Design the housing for one guitar tuner's gear; 9,000 a year, greased, black.

Datum: post axis and headstock back, z rearward. The headstock is 14.5 mm thick with a 10 mm hole.

- Post: 5.94 mm journal up to z 3.8.
- Front bush: M8 x 0.75, reaching back to z -3.1.
- Wheel: 10 mm across, z 3.8 to 7.8; its screw head ends at 9.9. A pressed cap closes the gear space behind.
- Worm: axis at z 5.8, offset 7.5 mm along the tuner row and square to it. Measured from the post's plane toward the button, it is 6.94 mm across from -2.2 to 3.5. Its 3.94 mm end stops at -4.3 and pushes there with 110 N.
- Worm's outer bearing: a collar, M8 x 0.75, reaching 4.4 mm in from its 9 mm seat at +8.

The string pulls 155 N across the post and twists the housing with 0.5 N m. Tuners repeat every 22 mm.

At 9,000 a year a zinc die casting pays, with 1 degree of draft on the body and a slide for the worm's bore. Bearings are reamed and threads tapped afterwards.

A spigot up to 9.9 mm across and 11 mm long centres the housing in the headstock. The front bush screws into it and clamps the wood between. This leaves only 0.8 mm of zinc beside the thread at the spigot's tip, and the collar's mouth has about as little.

The post runs in a 6 mm bore 4.2 mm long. The gear chamber is 10.6 mm wide, 0.3 mm clear of the wheel all round. The worm enters through a 7.25 mm bore, which is also the collar's tapping size, and its end runs in a blind 4 mm bearing whose floor takes the thrust.

An ear 2 mm thick takes a screw 12.6 mm from the post, where the twist comes to 500 / 12.6 = 40 N. Along the row the housing takes 20.1 of the 22 mm.

The model, in CadQuery:

```python
"""Tuner housing."""

import math

import cadquery as cq

TUNER_HOLE = 10
MODULE = 0.5
TEETH = 18
WHEEL_W = 4
WORM_D = 7
WORM_SHAFT = 4
POST_D = 6
WORM_Y, WORM_Z = (WORM_D - 2 * MODULE + TEETH * MODULE) / 2, 5.8
WORM_END = -4.3
WORM_START = -2.2
WORM_SHOULDER = 3.5
COLLAR_SEAT = 8
END_PLAY = 0.1
COLLAR_THREAD = 8
COLLAR_PITCH = 0.75
COLLAR_L = COLLAR_SEAT - WORM_SHOULDER - END_PLAY
WORM_BORE, WORM_FLOOR, COLLAR_TAP = COLLAR_THREAD - COLLAR_PITCH, WORM_START - 0.2, COLLAR_L + 0.6
WHEEL_Z = WORM_Z - WHEEL_W / 2
HOUSING_R, HOUSING_H, CHAMBER_D, SPIGOT_L, EAR_AT, EAR_T = 7.5, 11.2, 10.6, 11, (7.6, 10), 2


def turned(*profile):
    """A solid of revolution about z from points (r, z)."""
    return cq.Workplane("XZ").polyline(profile).close().revolve(360, (0, 0, 0), (0, 1, 0))


COLLAR_FACE = (-COLLAR_SEAT, WORM_Y, WORM_Z)


def housing_plan(inset):
    """The housing's outline: an arc, its end tangents and a rounded back."""
    r, top = HOUSING_R - inset, WORM_Y + 5 - inset
    start, middle, end = (math.radians(a) for a in (176, 275, 374))

    def on_arc(a):
        return r * math.cos(a), r * math.sin(a)

    def on_back(a):
        return (r - top * math.sin(a)) / math.cos(a), top

    return (
        cq.Sketch()
        .arc(on_arc(start), on_arc(middle), on_arc(end))
        .segment(on_back(end))
        .segment(on_back(start))
        .close()
        .assemble()
        .vertices(">Y")
        .fillet(2 - inset)
        .reset()
    )


def housing_form():
    """The tuner housing's outside."""
    form = (
        cq.Workplane()
        .placeSketch(housing_plan(0), housing_plan(0.2).moved(cq.Location(cq.Vector(0, 0, HOUSING_H))))  # 1 degree of draft
        .loft()
        .faces(">Z")
        .edges()
        .fillet(1.2)
    )
    # the barrel round the worm
    barrel = cq.Workplane("YZ").center(WORM_Y - 0.5, WORM_Z - 0.1).circle(5.6).extrude(10, both=True)
    waste = (
        cq.Workplane("YZ")
        .moveTo(WORM_Y - 0.5, WORM_Z + 0.4)
        .lineTo(WORM_Y + 7, WORM_Z + 0.4)
        .lineTo(WORM_Y + 7, HOUSING_H + 1)
        .lineTo(WORM_Y - 0.5, HOUSING_H + 1)
        .close()
        .extrude(10, both=True)
        .cut(barrel)
    )
    ear = cq.Workplane().center(*EAR_AT).circle(2.6).extrude(EAR_T)
    web = (
        cq.Workplane()
        .polyline([(0, 0), (7.2, -1.6), (EAR_AT[0] + 2.5, EAR_AT[1] - 0.6), (EAR_AT[0], EAR_AT[1] + 2.5), (0, WORM_Y + 4.8)])
        .close()
        .extrude(EAR_T)
    )
    collar = cq.Solid.makeCone(4.75, 4.85, 4, cq.Vector(*COLLAR_FACE), cq.Vector(1, 0, 0))
    spigot = cq.Solid.makeCone(TUNER_HOLE / 2 - 0.05, TUNER_HOLE / 2 - 0.2, SPIGOT_L, cq.Vector(0, 0, 0), cq.Vector(0, 0, -1))
    return (
        form.cut(waste)
        .union(ear.union(web))
        .union(cq.Workplane(obj=collar))
        .union(cq.Workplane(obj=spigot))
    )


def worm_bore(diameter, depth):
    """A bore along the worm's axis from the collar's face."""
    return cq.Workplane("YZ", origin=COLLAR_FACE).circle(diameter / 2).extrude(depth)


housing = (
    housing_form()
    .cut(turned((0, -SPIGOT_L), (4, -SPIGOT_L), (4, -1.8), (3.625, -1.8), (3.625, -0.5), (POST_D / 2, -0.5), (POST_D / 2, WHEEL_Z - 0.1),
                (CHAMBER_D / 2, WHEEL_Z - 0.1), (CHAMBER_D / 2, HOUSING_H), (0, HOUSING_H)))  # M8x0.75, post bearing, gear chamber
    # the string presses the worm's end on the floor of this blind bearing
    .cut(worm_bore(WORM_SHAFT, COLLAR_SEAT - WORM_END))
    .cut(worm_bore(WORM_BORE, COLLAR_SEAT - WORM_FLOOR))
    .cut(worm_bore(COLLAR_THREAD, COLLAR_TAP))  # M8x0.75
    .cut(cq.Workplane().center(*EAR_AT).circle(1.2).extrude(EAR_T))
)

result = housing
```
